- Floor and ceiling of a plasma cleaner's vacuum chamber; one part serves both places. 120 a year.
- Datum: middle of its inner face, x across, y to the rear.
- Side walls: 25 thick, inner faces at x = ±175, edges reaching 2 mm past the datum face.
- Front flange: recess 400.2 square, 2 deep, floor at y = -162.
- Rear wall: spigot 349.8 square, 2 high, shoulder at y = 162.
- All these are 6061 aluminium. The joints hold vacuum, and a leak must be traceable.
- Under the floor: frame screws M8 at x = ±150, y = ±120, reaching 13.4 mm in. Two coolers with M5 screws at x = ±9.5 and ±114.5, y = -55 and 105, reaching 10 mm in.
- The finished chamber is lifted from above.
- Loads: 0.101 MPa from outside; 85 kg with the door. It passes 370 W of heat and part of the RF return current.

One plate with every thread serves as floor and ceiling. On top, the M8 threads take lifting eyes and the M5 ones stay empty.

It is 6061 like its neighbours, so it can be welded to them, and it leads heat and RF current well. At 25 mm, a 350 square bows 0.044 x 0.101 x 350⁴/(69 000 x 25³) = 0.06 mm, so the coolers stay in contact. The M8 holes are drilled 18.75 deep and leave 6.25 mm of metal; a 20 mm plate would leave 1.25 against the vacuum.

It is milled from plate to 400 x 324. Rebates 2 deep and 25 wide take the side walls, so the box locates itself for welding. The bead runs unbroken on the vacuum side, where nothing may trap gas, and 1.5 mm bevels on the inner edges beside the side walls give it a root. The outer front and rear edges have 3 mm bevels for stitches only: the gaps between them let a leak show.

The model, in build123d:

```python
"""Chamber plate, vacuum side up. The origin is the middle of its outer face; the brief's datum lies at z = 25."""

from build123d import *

Z = Vector(0, 0, 1)
BOTH = (-1, 1)
PITCH = {3: 0.5, 4: 0.7, 5: 0.8, 6: 1, 8: 1.25, 10: 1.5}
FAN_HOLES = 105
FLANGE_T = 40
BORE, BORE_DEPTH, WALL = 350, 360, 25
SHELL = BORE + 2 * WALL
WALL_L = BORE_DEPTH - FLANGE_T
REBATE = 2
CORNER_BEVEL = 1.5
STITCH_BEVEL = 3  # the air side takes only stitches, 40 in every 120, so that each joint stays open to the leak test
CHAMBER_BOLTS = (300, 240)
SINK_AT, SINK_SCREWS = [(s * 62, 25) for s in BOTH], (FAN_HOLES, 160)  # from the floor's middle


def at(point, z=Z, x=None):
    """A place with its own z axis, and x axis if that matters."""
    return Plane(origin=point, x_dir=x, z_dir=z).location


def corners(a, b, u=0, v=0):
    """The corners of a rectangle a x b about (u, v)."""
    return [(u + i * a / 2, v + j * b / 2) for j in BOTH for i in BOTH]


def block(x, y, z, mode=Mode.ADD):
    """A box. Each side is a pair (from, to), or a length about 0."""
    spans = [s if isinstance(s, tuple) else (-s / 2, s / 2) for s in (x, y, z)]
    with Locations(tuple((a + b) / 2 for a, b in spans)):
        Box(*(abs(b - a) for a, b in spans), mode=mode)


def rod(d, length, starts=((0, 0, 0),), along=Z, mode=Mode.ADD):
    with Locations(*[at(p, along) for p in starts]):
        Cylinder(d / 2, length, align=(Align.CENTER, Align.CENTER, Align.MIN), mode=mode)


def drill(d, depth, mouths=((0, 0, 0),), along=Z):
    rod(d, depth, mouths, along, Mode.SUBTRACT)


def tap(d, depth, mouths=((0, 0, 0),), along=Z, pitch=None):
    """Blind tapped holes, drilled three pitches deeper than the thread."""
    pitch = pitch or PITCH[d]
    drill(d, depth, mouths, along)
    drill(round(d - pitch, 1), depth + 3 * pitch, mouths, along)


with BuildPart() as plate:
    block(SHELL, WALL_L + 2 * REBATE, (0, WALL - REBATE))
    block(BORE, WALL_L + 2 * REBATE, (0, WALL))
    chamfer(plate.edges().group_by(Axis.Z)[-1].filter_by(Axis.Y), CORNER_BEVEL)
    chamfer(plate.edges().group_by(Axis.Z)[0].filter_by(Axis.X), STITCH_BEVEL)
    tap(8, 15, corners(*CHAMBER_BOLTS))
    tap(5, 12, [p for middle in SINK_AT for p in corners(*SINK_SCREWS, *middle)])

result = plate.part
```
